Body of a small optical encoder on a motor's rear end. Distances run rearward from the back of the spring plate that holds it.

- Spring plate: two tabs with M3 screws, 19.5 above and below the axis. Its outer ring, 54 inside, must flex freely by 1 mm.
- Two bearings, 15 x 24 x 5, at -2.4 and 4.1, pushed apart by a washer; up to 90 N radial.
- A 21.5 mm circlip turns in front of the first bearing.
- Motor housing in front: 40 mm hole.
- Sensor board: seat at 9.6, which sets a 0.5 mm reading gap; M2 screws 12.5 each side, 22.5 below the axis.
- Main board: three M2.5 posts on a 53.6 circle at 90°, 210° and 330°, standing on the same seat.
- Dust ring: 61.2 inside, reaching forward to 8.4.
- Wires pass outside diameter 72.
- 4,000 a year.

Bearing seat and board face set the reading gap, so they need machining accuracy. Turning from 6061 bar gives that without tooling, and most of the shape is round anyway.

Both bearings share one 24.03 bore, in which they are bonded. A lip at the front stops the first one; its 22.6 hole clears the circlip.

Outside, a 30 mm nose enters the motor housing. A 47 mm boss carries the tabs. The 64 mm plate behind it starts 2.6 mm from the spring plate, so the plate's ring can flex.

The rear face takes the sensor board and the three posts directly. At its edge a step, 60.8 across and 1.5 long, enters the dust ring with 0.2 mm all round. The ring laps it by 1.2 and stays 0.3 short of the plate.

The M3 threads are blind and 6.6 deep, which keeps the disc's side closed there.

The model, in CadQuery:

```python
"""Encoder housing, with z toward the rear and y upward.

z = 0 is the front of the nose, 3.9 ahead of the spring plate's back. A name that ends in _AT is a depth behind the motor's mounting face, where the spring plate's back lies at 174.4.
"""

import math
import cadquery as cq

LEAD_IN = 0.5
TAP_DRILL = {2: 1.6, 2.5: 2.05, 3: 2.5, 4: 3.3, 5: 4.2, 10: 8.5, 12: 10.2}
POINT = 140  # carbide drills


def polar(radius, angle):
    return radius * math.cos(math.radians(angle)), radius * math.sin(math.radians(angle))


def ring_of(circle, count, start=0):
    return [polar(circle / 2, start + 360 / count * k) for k in range(count)]


FLANGE_T = 18
ENCODER_BEARING, ENCODER_BEARING_AT = (15, 24, 5, 17.9, 21.6), 172  # 6802
FRAME_AT, FRAME_L = FLANGE_T, 92
HOUSING_AT = FRAME_AT + FRAME_L
NECK_L = 60
COVER_PILOT_H = 4
ENCODER, ENCODER_AT, ENCODER_NOSE, ENCODER_BOSS, ENCODER_LIP = 64, 170.5, 30, 47, 22.6
TETHER_AT = HOUSING_AT + NECK_L + COVER_PILOT_H
TETHER_T = 0.4
TETHER_TABS = ring_of(39, 2, 90)
TETHER_THREAD = (3, 6.6, 7.8)
WING_AT = TETHER_AT + TETHER_T
ENCODER_PLATE_AT = 177
ENCODER_FACE_AT = 184
RING_STEP = 1.5
RING_IN = 61.2
RING_PLAY = 0.4
POSTS = ring_of(53.6, 3, 90)
POST_THREAD = 2.5
SENSOR_SCREWS, SENSOR_THREAD = [(12.5, -22.5), (-12.5, -22.5)], 2


def turned(points):
    """A turned shape, through (diameter, z)."""
    return cq.Workplane("XZ").polyline([(d / 2, z) for d, z in points]).close().revolve(360, (0, 0), (0, 1))


def tapped(size, thread, drill):
    """A blind tapped hole from z = 0 toward +z, with the drill's point."""
    d = TAP_DRILL[size]
    tip = drill + d / 2 / math.tan(math.radians(POINT / 2))
    return turned([(0, 0), (size, 0), (size, thread), (d, thread), (d, drill), (0, tip)])


ENCODER_OUTSIDE = [(d, at - ENCODER_AT) for d, at in (
    (ENCODER_NOSE - 1, ENCODER_AT), (ENCODER_NOSE, ENCODER_AT + LEAD_IN), (ENCODER_NOSE, WING_AT), (ENCODER_BOSS, WING_AT), (ENCODER_BOSS, ENCODER_PLATE_AT),
    (ENCODER, ENCODER_PLATE_AT), (ENCODER, ENCODER_FACE_AT - RING_STEP), (RING_IN - RING_PLAY, ENCODER_FACE_AT - RING_STEP), (RING_IN - RING_PLAY, ENCODER_FACE_AT - 0.3),
    (RING_IN - RING_PLAY - 0.6, ENCODER_FACE_AT))]
ENCODER_SEAT = ENCODER_BEARING[1] + 0.03  # the outer rings are bonded, under their preload
ENCODER_INSIDE = [(d, at - ENCODER_AT) for d, at in (
    (ENCODER_SEAT + 1, ENCODER_FACE_AT), (ENCODER_SEAT, ENCODER_FACE_AT - LEAD_IN), (ENCODER_SEAT, ENCODER_BEARING_AT),
    (ENCODER_LIP, ENCODER_BEARING_AT), (ENCODER_LIP, ENCODER_AT))]

housing = (
    turned(ENCODER_OUTSIDE + ENCODER_INSIDE)
    .faces(">Z").workplane(origin=(0, 0, 0))
    .pushPoints(POSTS).hole(POST_THREAD)
    .pushPoints(SENSOR_SCREWS).hole(SENSOR_THREAD)
)
for x, y in TETHER_TABS:
    housing = housing.cut(tapped(*TETHER_THREAD).translate((x, y, WING_AT - ENCODER_AT)))

result = housing
```
